Two identical jaws grip the steel mandrel of a blind rivet and pull it until it snaps, at up to 4,670 N for the pair. Please design one. Datum: the jaw's front rim, on the tool's axis.

- A hardened sleeve closes the pair with a cone of 15 degrees a side. Its mouth is 6.6 mm, its bore behind the cone 10.4 mm.
- A fixed 5.4 mm tail in front and a sprung 10 mm plunger behind press on the jaws' ends. Both are pointed, with faces 15 degrees off square.
- Mandrels measure 1.45 to 2.90 mm. The shortest reach 10 mm behind the datum.
- To release the thickest, each jaw moves out by 1.1 mm from its closed position, and the pair must then stand 3.2 mm apart at the teeth.

The jaws lie loose, lightly oiled, among aluminium dust. We need 200,000 a year.

Fine teeth in a small hardened part, 200,000 times a year: I mould it from 16MnCr5 powder, teeth included, and case harden it. The teeth face the split plane, so the mould opens straight off them.

Closed, the crests stand 1.0 mm apart, so they bite the 1.45 mm mandrel before the flat faces, 0.4 mm apart, can meet. Moving out by 1.1 mm each gives the 3.2 mm asked for. The groove's crest radius is 1.5 mm, just over the thickest mandrel's 1.45 mm, so that one beds in the groove and not on its edges.

Eleven teeth at 0.8 mm pitch end within 9.5 mm of the front, so even the shortest mandrel meets them all. They are 0.3 mm high, with the steep flank to the rear, against the mandrel's pull.

Outside, the jaw follows the cone from 5.4 to 8 mm, then runs straight to 12 mm. Both ends are hollowed at 15 degrees to match tail and plunger, so front and rear spread alike.

CAD program (CadQuery, mm):

```python
"""Jaw."""

from math import radians, tan
import cadquery as cq

CONE = 15
JAW_L, JAW_TIP_D, JAW_D, JAW_GAP, FRONT_BEVEL, REAR_BEVEL = 12, 5.4, 8, 0.4, 15, 15  # like bevels spread both ends evenly, so the jaws stay flat in the cone
JAW_BITE, GROOVE_R, TEETH, TOOTH_PITCH, TOOTH_H = 1, 1.5, 11, 0.8, 0.3


def turned(profile):
    """A solid about z from corners (radius, z)."""
    return cq.Workplane("XZ").polyline(profile).close().revolve(360, (0, 0, 0), (0, 1, 0))


def jaw_wedge():
    """The room between the jaw's split face and its two bevels."""
    ends = lambda x: ((x, (JAW_TIP_D / 2 - x) * tan(radians(FRONT_BEVEL))), (x, JAW_L - (JAW_D / 2 - x) * tan(radians(REAR_BEVEL))))
    return cq.Workplane("XZ").polyline([*ends(JAW_GAP / 2), *reversed(ends(20))]).close().extrude(20, both=True)


def jaw_cone():
    """The cone that the sleeve closes on, and the round behind it."""
    cone_l = (JAW_D - JAW_TIP_D) / 2 / tan(radians(CONE))
    return turned([(0, 0), (JAW_TIP_D / 2, 0), (JAW_D / 2, cone_l), (JAW_D / 2, JAW_L), (0, JAW_L)])


def jaw_groove():
    """The toothed groove: the teeth lean back, against the mandrel's pull."""
    root, first = GROOVE_R + TOOTH_H, 0.7
    teeth = [p for k in range(TEETH) for p in ((root, first + k * TOOTH_PITCH), (GROOVE_R, first + (k + 0.75) * TOOTH_PITCH))]
    return turned([(0, 0), (root + TOOTH_H, 0), *teeth, (root, first + TEETH * TOOTH_PITCH), (root, JAW_L), (0, JAW_L)]).translate((JAW_BITE / 2 - GROOVE_R, 0, 0))


result = jaw_cone().intersect(jaw_wedge()).cut(jaw_groove())
```
